- The axle on which a tilting table swings through 12 degrees, a few times an hour.
- The table is cast iron, 116 mm wide, with a reamed 20 mm bore. An M8 set screw at its middle fixes the pin, so the two turn together.
- On each side stands a bracket 35 mm thick, 0.2 mm from the table. Each has a bronze bush of 20 mm bore and 30 mm length, starting at its inner face.
- The pin goes into the table first; the brackets, with their bushes, then slide on over its ends.
- Load: up to 2.3 kN across the middle, shared by the bushes.
- Only one is built.

The pin slides into the table, and the bushes slide on over both its ends, so it is a plain cylinder without shoulders. I grind it to 19.92 mm: free to turn in the bushes, and still a close fit in the table, where the set screw holds it.

The brackets' outer faces are 186.4 mm apart. A length of 190 mm leaves about 2 mm showing at each end, so a glance shows that it is fully home.

Each bush carries 1.15 kN, centred 15 mm outside the table. That bends the pin with 17.5 N m, or 22 MPa on a 20 mm section, and presses on the bronze with 1.9 MPa. Both are low.

C45 bright bar is stiff, cheap and grinds well, and slow swings through a small angle don't call for hardening. The ends are faced, with 1 mm chamfers that lead the pin past the edges of the bushes. It is oiled.

The model, in FreeCAD:

```python
"""Pivot pin."""

import FreeCAD as App
import Part
from FreeCAD import Vector

RUN = 0.04  # play of a running fit, taken off the shaft
BUSH_BORE = 20
PIVOT_LEN = 190

pin = Part.makeCylinder((BUSH_BORE - 2 * RUN) / 2, PIVOT_LEN, Vector(0, 0, -PIVOT_LEN / 2))

# both ends chamfered
ends = [e for e in pin.Edges if isinstance(e.Curve, Part.Circle)]
result = pin.makeChamfer(1, ends)
Part.show(result)
```
